- Wheel of the second compound gear in a servo. It takes the drive low down and hands it to a pinion high up. Heights in mm above the gear deck.
- A fixed plastic tower, 6.2 dia at its foot, stands on the wheel's own axis up to 5.55. A 2 mm pin rises from its top.
- Driving pinion: 12 teeth, module 0.3, 20°, shifted +0.4, steel, 9.6 away, teeth from 1.55 to 3.8. The ratio is 4.33:1.
- A wheel under that pinion reaches below this part, with its top at 1.55.
- Driven pinion: joined on top with a 4.025 dia steel pilot, 1.85 long; it runs on the pin.
- A 14.9 dia wheel turns 9.6 away, underside at 7.85; below it a 6.9 dia pinion, from 3.85.
- End wall 8.5 from the axis.
- 0.094 N·m at stall, 820 rpm, greased.
- Yearly need: 30,000.

The tower takes the place where a hub would normally be, so the hub is hollow and runs over it like a bell. Its 6.6 mm bore clears the tower by 0.2 mm all round. Its ceiling lies 0.05 mm above the tower's top, which also carries the gear's weight.

The hub is 9.0 mm across, with a wall of 1.2 mm, and passes the neighbouring pinion by 1.65 mm. It rises 5.5 mm, to 0.4 mm under the large wheel. The top 1.85 mm is bored 4.0 mm, H6, and grips the pinion's pilot.

At 4.33:1 the rim has 52 teeth and is 16.0 mm across, half a millimetre short of the end wall. It is 1.5 mm thick. At stall the flanks see about 830 MPa. A brass rim would still see some 660 MPa and dent, so the wheel is tempered 42CrMo4. It is turned from bar with its bell, reamed and hobbed. All backlash, 0.05 mm, is taken off this wheel.

The model, in CadQuery:

```python
"""Second wheel. Its tall hub is a bell over the deck's tower. z = 0 is the rim's underside, 1.95 above the gear deck."""

from math import acos, cos, pi, radians, sin, tan
import cadquery as cq

LIP_LEAD = 0.3
STAGE_2 = (0.3, 12, 52, 0.05)
PRESSURE_ANGLE, SHIFT = 20, 0.4  # pinions are shifted out, wheels in


def wheel_of(stage):
    return stage[0], stage[2], -SHIFT, stage[3]


def tip_d(module, teeth, shift):
    return module * (teeth + 2 + 2 * shift)


EDGE = 0.1
WHEEL_2_T = 1.5
PILOT_2_D = 4.0
PILOT_2_L = 1.85
HUB_D, HUB_H, BELL_D = 9.0, 5.5, 6.6


def tooth_outline(module, teeth, shift, backlash):
    """Involute spur teeth, 2.25 modules deep, the first on +X."""
    base = module * teeth / 2 * cos(radians(PRESSURE_ANGLE))
    tip = tip_d(module, teeth, shift) / 2
    root = tip - 2.25 * module
    start = max(base, root)
    thickness = module * (pi / 2 + 2 * shift * tan(radians(PRESSURE_ANGLE))) - backlash

    def involute(a):
        return tan(a) - a

    def flank(r, tooth, side):
        half = thickness / (module * teeth) + involute(radians(PRESSURE_ANGLE)) - involute(acos(base / max(r, start)))
        turn = 2 * pi * tooth / teeth + side * half
        return r * cos(turn), r * sin(turn)

    middle = start + 0.4 * (tip - start)
    outline = cq.Workplane("XY").moveTo(*flank(root, 0, -1))
    for k in range(teeth):
        if k > 0:
            outline = outline.lineTo(*flank(root, k, -1))
        if start > root:
            outline = outline.lineTo(*flank(start, k, -1))
        outline = (
            outline.threePointArc(flank(middle, k, -1), flank(tip, k, -1))
            .lineTo(*flank(tip, k, 1))
            .threePointArc(flank(middle, k, 1), flank(start, k, 1))
        )
        if start > root:
            outline = outline.lineTo(*flank(root, k, 1))
    return outline.close()


hub = cq.Workplane("XY").circle(HUB_D / 2).extrude(HUB_H).faces(">Z").edges().chamfer(LIP_LEAD)
bell = cq.Workplane("XY").circle(BELL_D / 2).extrude(HUB_H - PILOT_2_L)

wheel = (
    tooth_outline(*wheel_of(STAGE_2))
    .extrude(WHEEL_2_T)
    .union(hub)
    .cut(bell)
    .faces(">Z")
    .workplane(origin=(0, 0, HUB_H))
    .cskHole(PILOT_2_D, PILOT_2_D + 2 * EDGE, 90)
)

result = wheel
```
